- Planet gear in the slow stage of a small gearbox, three to a unit: 150,000 a year.
- Turns on a fixed, hardened and ground pin, 3 m6, which stands 5.5 mm out of its carrier.
- Meshes with a steel sun of 18 teeth and a steel ring of 48, module 0.5, 20 degrees, at 8.25 mm from the gearbox axis. Backlash 0.06 mm in each mesh; the mating gear gives half.
- Lies between two carrier faces 6.2 mm apart.
- Loads, with 0.35 N m on the carrier: 7 N at each mesh, so 14 N on the pin. About 1,100 rpm on the pin, both ways.
- Lithium grease, up to about 80 °C, 5,000 hours.
- Pushed onto its pin by hand or robot.

Between sun and ring there is room for (48 − 18)/2 = 15 teeth. The gear is 6 mm wide, which leaves 0.2 between the carrier faces.

At 7 N the teeth bend at about 8 MPa, one way at the sun and the other way at the ring. That is too close for warm acetal over 5,000 hours, while free-cutting brass has plenty in hand. Brass also runs directly on a hardened pin with grease, so there is no bush to buy and press in. Less the chamfers, pin and bore touch over 5 mm, so the pressure is 14/(3 × 5) = 0.9 MPa.

The blank is turned from C360 bar and hobbed. The teeth run the full width with nothing beside them, so the hob passes straight through.

The bore is 3.03 mm, a close running fit on the pin, and leaves 1.6 mm of rim under the tooth roots. A 0.2 mm chamfer at one end of the bore finds the pin at assembly. The teeth are thinned by 0.03 mm, this gear's half of the backlash.

The model, in CadQuery:

```python
"""Second planet."""

import math
import cadquery as cq

MODULE = 0.5
PRESSURE_ANGLE = 20
BACKLASH = 0.06
PLANET_TEETH = 15
PLANET_W = 6
SECOND_PLANET_BORE = 3.03
BORE_LEAD = 0.2


def polar(r, angle):
    return r * math.cos(math.radians(angle)), r * math.sin(math.radians(angle))


def half_tooth(teeth, r, thinned):
    """Half the angle that an involute tooth covers at radius r."""
    alpha = math.radians(PRESSURE_ANGLE)
    roll = math.acos(min(1, MODULE * teeth / 2 * math.cos(alpha) / r))
    return math.degrees((math.pi / 2 - thinned / MODULE) / teeth + math.tan(alpha) - alpha - math.tan(roll) + roll)


def gear_outline(teeth, inner, outer, thinned):
    """Teeth between two radii, one of them on +x, with rounded roots."""
    foot = max(inner, MODULE * teeth / 2 * math.cos(math.radians(PRESSURE_ANGLE)))
    flank = [(r, half_tooth(teeth, r, thinned)) for r in (foot, MODULE * teeth / 2, outer)]
    step = 360 / teeth
    outline = cq.Workplane("XY").moveTo(*polar(foot, -flank[0][1]))
    for at in (k * step for k in range(teeth)):
        rising, falling = ([polar(r, at + side * half) for r, half in flank] for side in (-1, 1))
        outline = (
            outline.threePointArc(rising[1], rising[2])
            .threePointArc(polar(outer, at), falling[2])
            .threePointArc(falling[1], falling[0])
            .threePointArc(polar(inner, at + step / 2), polar(foot, at + step - flank[0][1]))
        )
    return outline.close()


def spur_outline(teeth, backlash=BACKLASH):
    """Its mate gives half the usual backlash, and this gear the rest."""
    return gear_outline(teeth, MODULE * (teeth / 2 - 1.25), MODULE * (teeth / 2 + 1), backlash - BACKLASH / 2)


bore = SECOND_PLANET_BORE
backlash = BACKLASH

gear = (
    spur_outline(PLANET_TEETH, backlash)
    .extrude(PLANET_W)
    .faces(">Z")
    .workplane(origin=(0, 0, 0))
    .hole(bore)
    .edges(cq.selectors.NearestToPointSelector((0, 0, 0)))
    .chamfer(BORE_LEAD)
)

result = gear
```
